Please design the holder for a proximity sensor and a small shock absorber on a roundness tester. Both face a lever that swings with the machine's arm, just left of the carriage that bears the arm.

The datum is the middle of the carriage's rear face, which is 60 mm square. Both axes run front to back, 38 mm left of the datum. The sensor lies 42 mm below it and the absorber 60 mm below. Both have M8 x 1 bodies about 40 mm long, and their working faces stand about 22 mm in front of the carriage's rear face. Each must be set lengthwise to a fraction of a millimetre and then locked.

Pockets thin the metal behind that face, to 7 mm in places, beyond 21 mm left and 18 mm right of the datum.

A dropped arm brings 1.8 J, which the absorber takes over 6 mm, pushing rearward. There are 800,000 openings a year, in copper dust and light oil. We build 60 machines a year.

Two threaded units must hang beside and below the carriage and be adjustable along their axes. A flat plate on the carriage's rear face does that, milled from 6061 aluminium.

- **Threads as adjusters:** two M8 x 1 holes go through the plate, so turning a unit moves it 1 mm a turn and a thin nut locks it. At 18 mm apart, two nuts 13 mm across flats still clear each other.
- **Fixing:** two M4 screws stand 14 mm left and 8 mm right of the middle, 23 mm down, clear of the carriage's pockets.
- **Thickness:** the absorber pushes with 1.8 J / 6 mm = 300 N on average, 44 mm from the nearer screw. That is 13 N m on a section about 44 mm wide, less the screw's hole. At 8 mm thick it sees about 31 MPa, low for a load that repeats. It also gives each unit eight turns of thread.
- **Outline:** six-sided, running slantwise from the screws to the two units, with 5 mm corners. 4 mm of metal remains outside the threads.

CAD program (FreeCAD, mm):

```python
"""Sensor bracket. Origin 68 mm in front of the middle of the carriage's rear face, on which it lies; x runs right, y rearward, z up. It carries the arm sensor and the shock absorber."""

import FreeCAD as App
import Part
from FreeCAD import Vector

BACK = Vector(0, 1, 0)
CLEARANCE = {3: 3.4, 4: 4.5, 5: 5.5, 6: 6.6, 8: 9}
CARRIAGE_Y = (-32, 68)  # the carriage's front and rear faces, from the origin
LEVER_X = -38
FINE_M = 8
SENSOR_DROP = 42
ABSORBER_DROP = 60
SENSOR_BRACKET = [(-46, -68), (-22, -68), (16, -30), (16, 0), (-18, 0), (-46, -36)]  # x and z on the carriage
SENSOR_BRACKET_T, SENSOR_BRACKET_CORNER = 8, 5
SENSOR_SCREWS = [(x, -23) for x in (-14, 8)]


def bore(shape, points, face, d, depth):
    """Flat-bottomed or through holes in the face that looks along face."""
    return shape.cut([Part.makeCylinder(d / 2, depth, p, face * -1) for p in points])


back = CARRIAGE_Y[1] + SENSOR_BRACKET_T
corners = [Vector(x, back, z) for x, z in SENSOR_BRACKET]
outline = Part.Face(Part.makePolygon(corners + corners[:1]))
bracket = outline.extrude(BACK * -SENSOR_BRACKET_T)
corner_edges = [e for e in bracket.Edges if e.BoundBox.YLength > SENSOR_BRACKET_T / 2]
bracket = bracket.makeFillet(SENSOR_BRACKET_CORNER, corner_edges)
bracket = bore(bracket, [Vector(LEVER_X, back, -drop) for drop in (SENSOR_DROP, ABSORBER_DROP)], BACK, FINE_M, SENSOR_BRACKET_T)
bracket = bore(bracket, [Vector(x, back, z) for x, z in SENSOR_SCREWS], BACK, CLEARANCE[4], SENSOR_BRACKET_T)

result = bracket
Part.show(result)
```
